Two stays hold back the post of an engine hoist, one on each side; 4,000 a year. Each runs from the post's top down to a leg of the base.

- Top: the stay lies on the outer side of the post, a flat vertical face, held by an M16 bolt square to that face.
- Foot: it lies against the end of a 30 mm round sleeve that faces back towards the post. This seat is parallel to the upper one, 146 mm further out. An M16 bolt runs through the sleeve, 1,056 mm below the upper bolt.
- Both bolts bear on their plain shanks.
- Load: 26 kN of pull at the rated load, never push. A proof load of 150% follows.
- Surroundings: garage, oil and damp.

Since the stay only pulls, a flat bar is enough: 40 x 8 mm in S355. At the 16.5 mm holes, 23.5 x 8 = 188 mm² remain, which carry 26,000 / 188 = 138 MPa.

The seats face each other 146 mm apart, so an 8 mm bar must step sideways by 138 mm. Two bends of about 8° do that and leave a flat tab at each end for the bolt. The bends have a 30 mm radius on the centre line, well over the thickness.

The bends lie 22 mm from the holes, which keeps them only 2.8 mm off the line of pull. If the tabs could turn freely, the bend would see about 250 MPa, and about 375 MPa at the proof load, over the 355 MPa at which S355 yields. The bolts clamp them flat, which lowers this, so they must be tight; the proof test has to show by how much.

Bar is cranked first and drilled in a jig afterwards, so the hole distance doesn't depend on the bending. Then it is powder coated.

The model, in CadQuery:

```python
"""Stay."""

from math import cos, hypot, radians, sin
import cadquery as cq


def sind(a): return sin(radians(a))


def cosd(a): return cos(radians(a))


TUBE = 70
BASE_TUBE, BASE_WALL, SLIDER = 80, 6, 65
HALF, BASE_HALF = TUBE / 2, BASE_TUBE / 2
PLAY = BASE_HALF - BASE_WALL - SLIDER / 2       # each side of a sliding tube
PLATE = 8
CLOSE_HOLE = 16.5                               # for the M16 bolts that bear on their plain shanks
CASTER_H = 115
BASE_Z = CASTER_H + SLIDER / 2 - PLAY
SPLAY, LEG_Y = 8, 222
SLEEVE_LEN = 94
CROSS_X = 368
LEAN = 16
FOOT_Z = BASE_Z + BASE_HALF + PLATE
STAY_TOP, STAY_FOOT = 1049, 42                  # along the post, along the leg
STAY_W, STAY_T, STAY_END, STAY_TAB, BAR_R = 40, 8, 26, 22, 30     # each stay pulls 26 kN at 2 ton

STAY_PIN = cq.Vector(CROSS_X - STAY_TOP * sind(LEAN), 0, FOOT_Z + STAY_TOP * cosd(LEAN))
STAY_SEAT = cq.Vector(
    BASE_HALF + STAY_FOOT * cosd(SPLAY),
    LEG_Y + STAY_FOOT * sind(SPLAY) - (SLEEVE_LEN + STAY_T) / 2,
    BASE_Z,
)
STAY_LEN, STAY_OFFSET = hypot(STAY_SEAT.x - STAY_PIN.x, STAY_SEAT.z - STAY_PIN.z), STAY_SEAT.y - HALF - STAY_T / 2
STAY_PATH = [(-STAY_END, 0), (STAY_TAB, 0), (STAY_LEN - STAY_TAB, STAY_OFFSET), (STAY_LEN + STAY_END, STAY_OFFSET)]

# A section swept along a centre line with rounded corners, in the xy plane.
path = cq.Wire.makePolygon([cq.Vector(x, y, 0) for x, y in STAY_PATH]).fillet(BAR_R)
bar = (
    cq.Workplane("YZ", origin=(-STAY_END, 0, 0))
    .rect(STAY_T, STAY_W)
    .sweep(cq.Workplane(obj=path))
)

holes = (
    cq.Workplane("XZ")
    .pushPoints([(0, 0), (STAY_LEN, 0)])
    .circle(CLOSE_HOLE / 2)
    .extrude(STAY_OFFSET + STAY_T, both=True)
)

result = bar.cut(holes)
```
